A slipping clutch protects the thumb's swivel drive in a prosthetic hand from knocks. A bronze worm wheel is squeezed between a flange on the swivel's shaft and a loose disc, which is the part wanted here. The disc has to turn with the shaft, 6 mm across with two flats 4.8 mm apart, yet slide along it. The wheel touches it on a ring from 11 to 16 mm diameter. On its other face a disc spring presses with 660 N at a diameter of 12.5 mm. The clutch slips at about 1.35 N m, of which this disc passes half. From the shaft's axis, the worm beside it begins at 8.9 mm. The clutch runs dry; 500 a year.

If this disc could spin on the shaft, only the flange would hold the wheel and the clutch would slip at half its torque. So the hole follows the shaft: 6.1 round with flats 4.83 apart, a sliding fit that can't turn.

The outside is 16 mm, covering the wheel's whole ring and staying 0.9 clear of the worm. The spring presses at 12.5 mm, within the ring that the wheel supports, so the disc is squeezed flat and hardly bent. Sheet 1.21 thick is enough.

With friction of 0.15 and a mean radius of 6.8 mm, this face passes 0.15 x 660 x 6.8 = 670 N mm, half of the slip torque.

I cut it by laser from stainless 304, whose rolled faces serve as they are, and tumble off the burrs. The hole is broached to size, because a laser edge is too rough and tapered for flats with 0.03 of play.

CAD program (build123d, mm):

```python
"""Friction disc. Keyed on the shaft's flats, so that both faces of the wheel carry torque"""

from build123d import *

RUN = 0.03
SEAM = 0.1  # the hole's play on the shaft's diameter
FAR = 150
CLUTCH_D = 6
CLUTCH_FLATS = 4.8
CLUTCH_FLANGE = 16
FRICTION_T = 1.21
KEEP = Mode.INTERSECT


def sheet(edges):
    face = Face(Wire(edges))
    return face if face.normal_at().Z > 0 else -face


def disc(a, b, r):
    return sheet([Edge.make_circle(r, Plane((a, b, 0)))])


def friction_disc_outline():
    with BuildSketch() as hole:
        Circle((CLUTCH_D + SEAM) / 2)
        Rectangle(FAR, CLUTCH_FLATS + RUN, mode=KEEP)
    return disc(0, 0, CLUTCH_FLANGE / 2).cut(hole.sketch).face()


with BuildPart() as washer:
    extrude(friction_disc_outline(), FRICTION_T)

result = washer.part
```
